A slide's roller cages can creep along their fixed rail over many strokes. One of these plates closes each end of the rail, so that neither cage can run off.
- Rail end: 19 mm wide, 11 high; two M2.5 threads 8 mm apart, on a line 6.25 mm above the rail's seat.
- Screws: countersunk ISO 7046, 4.7 mm heads.
- Cages: one on each side; the part that must be caught reaches in to 7.45 mm from the rail's middle, on the line of the screws.
- Room: moving rails pass 11 mm either side of the middle, the table passes 11.5 mm above the seat, and another part comes within 3 mm of the rail's end face. Screw heads count.
- Load: only the light push of a creeping cage.
- Greased, indoors; 3,000 a year.

The job is a flat stop held by two screws, so I make it from DC01 sheet, laser cut, then countersunk in a jig and blackened. At 3,000 a year a plain outline like this doesn't need its own die.

The plate is as wide as the rail, 19 mm. It reaches 9.5 mm from the middle and overlaps each cage by 2 mm, yet stays 1.5 mm inside the moving rails. It is 8 mm high, centred on the screws, and so clears both the seat and the table.

Thickness follows from the heads. At 1.9 mm the countersinks, 4.9 mm across, leave about 0.85 mm of straight hole below. They take 1.2 mm of a head that is up to 1.5 mm high with its rim, so up to 0.3 mm stands out. That keeps 1.1 mm from the plate to the part that closes in on the end, and 0.8 mm from the heads. The corners are rounded to 1 mm.

The model, in OpenSCAD:

```openscad
// Centre end plate, drawn flat: x across the rail, y up from the line of the screws, z out from the rail's end face.

$fn = 96;
eps = 0.01;

CENTRE_W = 19;
PLATE_T = 1.9;
PLATE_R = 1; // rounds the outline's corners
CENTRE_PLATE_W = CENTRE_W;
CENTRE_PLATE_H = 8;
CENTRE_PLATE_PITCH = 8;
END_HOLE_D = 2.8;
END_SINK_D = 4.9;

module rounded_rectangle(w, h, r) {
    offset(r = r)
        square([w - 2 * r, h - 2 * r], center = true);
}

// Through hole with a 90 degree countersink, its mouth at z = PLATE_T
module countersunk_hole() {
    sink_depth = (END_SINK_D - END_HOLE_D) / 2;

    translate([0, 0, -eps])
        cylinder(d = END_HOLE_D, h = PLATE_T + 2 * eps);
    translate([0, 0, PLATE_T - sink_depth])
        cylinder(r1 = END_HOLE_D / 2, r2 = END_SINK_D / 2 + eps, h = sink_depth + eps);
}

// One at each end keeps the cages on the centre rail
module plate() {
    difference() {
        linear_extrude(height = PLATE_T)
            rounded_rectangle(CENTRE_PLATE_W, CENTRE_PLATE_H, PLATE_R);
        for (side = [-1, 1])
            translate([side * CENTRE_PLATE_PITCH / 2, 0, 0])
                countersunk_hole();
    }
}

plate();
```
